We need a fixed vertical surface on the tail of a small flapping aircraft, to steady it in yaw at 4 m/s. The whole tail turns with it, and the yaw servo can hold 10 mN m.

The datum is the point where the tail's tubes meet, 4 mm behind the yaw axis. One 1.0 mm tube runs straight aft, level. A second, the mast, rises at 19° above it and ends 174 mm from the datum. The fin lies against the mast's left side, which is free for fixing it from 34 to 169 mm along. The tailplane's film covers the level tube; its top is 0.52 mm above that tube's axis, and it ends 174 mm aft. The fin must be fixed to that film too. Tube sockets fill the first 12 mm.

It sits far behind the balance point, so every tenth of a gram counts. Quantity: 10 a year.

Between mast and tailplane there is already a stiff wedge, so the fin needs only a skin. I use clear PET film 0.023 mm thick, laser-cut flat; it weighs about 0.17 g.

The outline starts 24 mm aft, clear of the sockets, follows the mast's axis along its top edge and ends at the tailplane's rear edge. It reaches 57 mm high and has 47 cm² of area. At 4 m/s the air pressure is 9.6 Pa, so even a force coefficient of 1 gives 0.045 N. Acting about 119 mm behind the yaw axis, that is 5 mN m, half of what the servo can hold.

Film on edge cannot be glued to film. The bottom is therefore folded over a warm former at 0.3 mm radius into a foot 4 mm wide, which lies flat on the tailplane and bonds along the fin's whole length.

The top edge touches the round mast only along a line, too little to glue. Clear polyester tape 10 mm wide therefore goes round the mast from 34 to 169 mm along and laps 4 mm down both faces of the fin.

CAD program (FreeCAD, mm):

```python
"""Fin. x runs aft from the apex and y up. It lies on the mast's left side, and its foot is folded to the right and bonded on the tailplane."""

import math
import FreeCAD as App
import Part
from FreeCAD import Vector

TAIL_SPAR_D = 1
TAIL_SPAR_L, FIN_RAKE = 170, 19
TAIL_SPAR_START = 4
TAIL_R = TAIL_SPAR_START + TAIL_SPAR_L
FILM_T = 0.023
TAIL_LAP = 4
FIN_FROM, FIN_FOOT_R = 24, 0.3


def polar(r, degrees):
    return r * math.cos(math.radians(degrees)), r * math.sin(math.radians(degrees))


FIN_BASE = TAIL_SPAR_D / 2 + FILM_T  # the tailplane's top, over the apex
FIN_OUTLINE = [(FIN_FROM, FIN_BASE + FIN_FOOT_R + FILM_T), (TAIL_R, FIN_BASE + FIN_FOOT_R + FILM_T), polar(TAIL_R, FIN_RAKE),
               (FIN_FROM, FIN_FROM * math.tan(math.radians(FIN_RAKE)))]


def foot_point(r, degrees):
    """A point around the foot's bend, at the fin's front."""
    y, z = polar(r, degrees)
    return Vector(FIN_FROM, FIN_OUTLINE[0][1] + y, -FIN_FOOT_R + z)


points = [Vector(x, y, 0) for x, y in FIN_OUTLINE]
film = Part.Face(Part.makePolygon(points + points[:1])).extrude(Vector(0, 0, FILM_T))

outer = [foot_point(FIN_FOOT_R + FILM_T, angle) for angle in (90, 135, 180)]
inner = [foot_point(FIN_FOOT_R, angle) for angle in (180, 135, 90)]
lap = Vector(0, 0, -TAIL_LAP)
foot = Part.Wire([
    Part.Arc(*outer).toShape(),
    Part.LineSegment(outer[-1], outer[-1] + lap).toShape(),
    Part.LineSegment(outer[-1] + lap, inner[0] + lap).toShape(),
    Part.LineSegment(inner[0] + lap, inner[0]).toShape(),
    Part.Arc(*inner).toShape(),
    Part.LineSegment(inner[-1], outer[0]).toShape(),
])
film = film.fuse(Part.Face(foot).extrude(Vector(TAIL_R - FIN_FROM, 0, 0))).removeSplitter()

result = film
Part.show(result)
```
